This part holds a robot's steering drive out from the frame and takes the wheel's load, up to 1,030 N upward along the steering axis. Heights count from the reducer's seat: the reducer's 64 mm body reaches 28.5 mm up and its flange has twelve M3 holes on a 74 mm circle; the motor's 60 mm stator has its stack from 38 to 48 mm, with coils 4.5 mm beyond each end; a round board on three M3 standoffs (68 mm circle) sits above. The frame's face is 97 mm from the axis, with a 20 mm hole at height 20, M6 clearance holes 14 mm to either side and 19 mm above and below it, and a 5 mm dowel's hole 21 mm below it; a 5 mm cable comes through the 20 mm hole to the board, and a two-part plastic cover, 103 mm across flats inside, is screwed together through the housing 49 mm either side of the axis, where the screw posts of its halves end at heights 30 and 34 mm. Outdoors; 400 a year.

Reducer and motor must share one axis, so both seats belong in one solid piece. I mill it from a 6061 block: from above, from below, and the foot last. A casting would need the same seats machined.

The body is 82 mm across and 52 mm high. From below it has a 64.04 mm bore for the reducer; from above, a 60.05 mm seat in which the stator is glued. A 57 mm bore between them leaves the shoulder that the stator rests on.

A 28 mm wide neck leads to a 48 mm wide foot with a 20 mm spigot, four M6 threads and a dowel hole. The spigot carries the shear and the dowel sets the pod upright. The cable passes through the spigot into a 17 mm wide well that opens at the top. The neck is weakest at that well: 1,030 N × 62 mm gives about 10 MPa.

Two thin ears take the cover's screws.

The part in build123d (millimetres):

```python
"""Pod housing. The steering axis is z, with the ground at z = 0 and the reducer's seat at z = 312; the frame lies toward -y."""

import math
from build123d import *

STEER_Y = 203
SLIP = 0.04  # play of spigots and hubs; on a bought part or a bearing's shaft it goes into the bore
BOND = 0.05  # glue line of stators, rotors, tubes and magnets
DOWEL_D = 5
CLEAR = {2.5: 2.9, 3: 3.4, 4: 4.5, 5: 5.5, 6: 6.6, 8: 9}
FRAME_Y = 106
POD_SPIGOT_D = 20
POD_SPIGOT_Z = 332
POD_DOWEL_Z = 311
POD_SCREWS = [(x, POD_SPIGOT_Z + z) for x in (-14, 14) for z in (-19, 19)]
STEER_GEAR = dict(od=84, ft=7, pcd=74, hole=3.5, body=64, depth=28.5, out_z=20, length=56.5, bore=19, shaft=24, out_d=54, out_pcd=40, out_m=3, in_d=32, in_pcd=25.5)
SMALL_MOTOR = dict(od=60, stack=10, length=19, gap_d=43, bore=33, rim=1.8)
SERVO_PCD = 68
POD_SEAT, POD_HOUSING_TOP, POD_HOUSING_D = 312, 364, 82
POD_FOOT_Y = FRAME_Y - STEER_Y
POD_EARS, POD_EAR_Z = [(-49, 0), (49, 0)], (342, 346)
POD_STATOR_Z = 350


def toward(length, angle, start=(0, 0)):
    return start[0] + length * math.cos(math.radians(angle)), start[1] + length * math.sin(math.radians(angle))


ADD = Mode.ADD
CUT = Mode.SUBTRACT
CENTRE = [(0, 0)]
AXES = {"x": (1, 0, 0), "y": (0, 1, 0), "z": (0, 0, 1)}


def spot(axis, level, u=0, v=0):
    """The point at that level along the axis; u and v are the other two coordinates in the order x, y, z."""
    return {"x": (level, u, v), "y": (u, level, v), "z": (u, v, level)}[axis]


def level_plane(axis, level):
    return {"x": Plane.YZ.offset(level), "y": Plane.XZ.offset(-level), "z": Plane.XY.offset(level)}[axis]


def ring_of(pcd, count, start=0, centre=(0, 0)):
    return [toward(pcd / 2, start + 360 * k / count, centre) for k in range(count)]


def outline(points, radius=0):
    """A polygon with rounded corners; a third number gives that corner its own radius."""
    with BuildSketch(mode=Mode.PRIVATE) as sketch:
        with BuildLine():
            Polyline(*[p[:2] for p in points], close=True)
        make_face()
        for u, v, *own in points:
            if size := (own[0] if own else radius):
                fillet(sketch.vertices().sort_by_distance((u, v, 0))[0], size)
    return sketch.sketch


def rectangle(u0, u1, v0, v1, radius=0):
    return outline([(u0, v0), (u1, v0), (u1, v1), (u0, v1)], radius)


def blended(radius, *shapes):
    """Sketches joined into one, with a cutter's radius where they meet."""
    with BuildSketch(mode=Mode.PRIVATE) as sketch:
        add(list(shapes))
        own = [v.center() for shape in shapes for v in shape.vertices()]
        fillet([v for v in sketch.vertices() if all((v.center() - p).length > 0.01 for p in own)], radius)
    return sketch.sketch


def disc(d, at=(0, 0)):
    with BuildSketch(mode=Mode.PRIVATE) as sketch:
        with Locations(at):
            Circle(d / 2)
    return sketch.sketch


def prism(sketch, start, end, axis="z", mode=ADD):
    extrude(level_plane(axis, min(start, end)) * sketch, abs(end - start), dir=AXES[axis], mode=mode)


def rods(d, start, end, at=CENTRE, axis="z", mode=ADD):
    with Locations(*[Plane(spot(axis, (start + end) / 2, *p), z_dir=AXES[axis]) for p in at]):
        Cylinder(d / 2, abs(end - start), mode=mode)


def holes(d, start, end, at=CENTRE, axis="z"):
    rods(d, start, end, at, axis, CUT)


def lead_in(d, level, way, at=CENTRE, axis="z", size=0.5):
    """A 90 degree cone at the mouth of a hole that runs in along way, +1 or -1."""
    with Locations(*[Plane(spot(axis, level + way * size / 2, *p), z_dir=Vector(AXES[axis]) * way) for p in at]):
        Cone(d / 2 + size, d / 2, size, mode=CUT)


CABLE_HOOD_Y = -66  # where the plastic cover ends over the cable, toward the frame; the well stops 4 short of it

gear, motor, top = STEER_GEAR, SMALL_MOTOR, POD_HOUSING_TOP
foot = outline([(-24, POD_FOOT_Y, 2), (24, POD_FOOT_Y, 2), (24, POD_FOOT_Y + 18, 1), (-24, POD_FOOT_Y + 18, 1)])
half = [(24, POD_FOOT_Y, 2), (24, POD_FOOT_Y + 18, 1), (14, POD_FOOT_Y + 18, 8.5), (14, 0)]
neck = [*half, *[(-x, *rest) for x, *rest in reversed(half)]]
with BuildPart() as housing:
    prism(blended(8.5, disc(POD_HOUSING_D), outline(neck)), POD_SEAT, top)
    prism(foot, POD_SPIGOT_Z - 30, POD_SEAT)
    prism(blended(8.5, disc(POD_HOUSING_D), rectangle(POD_EARS[0][0] - 5, POD_EARS[1][0] + 5, -5, 5, 4.5)), *POD_EAR_Z)
    rods(POD_SPIGOT_D - SLIP, POD_FOOT_Y - 4, POD_FOOT_Y, [(0, POD_SPIGOT_Z)], "y")
    chamfer(housing.edges().filter_by(GeomType.CIRCLE).group_by(Axis.Y)[0], 0.5)
    holes(gear["body"] + SLIP, POD_SEAT, POD_SEAT + gear["depth"] + 1)
    holes(motor["od"] - 3, POD_SEAT, top)
    holes(motor["od"] + BOND, POD_STATOR_Z, top)
    lead_in(gear["body"] + SLIP, POD_SEAT, 1)
    lead_in(motor["od"] + BOND, top, -1)
    holes(3, POD_SEAT, POD_SEAT + 8, ring_of(gear["pcd"], 12, 15))
    holes(3, top, top - 9, ring_of(SERVO_PCD, 3, 90))
    holes(CLEAR[3], *POD_EAR_Z, POD_EARS)
    prism(rectangle(-8.5, 8.5, CABLE_HOOD_Y + 4, -42, 8.4), POD_SPIGOT_Z - 7, top, mode=CUT)  # cable well
    holes(12, POD_FOOT_Y - 4, CABLE_HOOD_Y + 14, [(0, POD_SPIGOT_Z)], "y")
    holes(6, POD_FOOT_Y, POD_FOOT_Y + 15, POD_SCREWS, "y")
    holes(DOWEL_D, POD_FOOT_Y, POD_FOOT_Y + 12, [(0, POD_DOWEL_Z)], "y")

result = housing.part
```
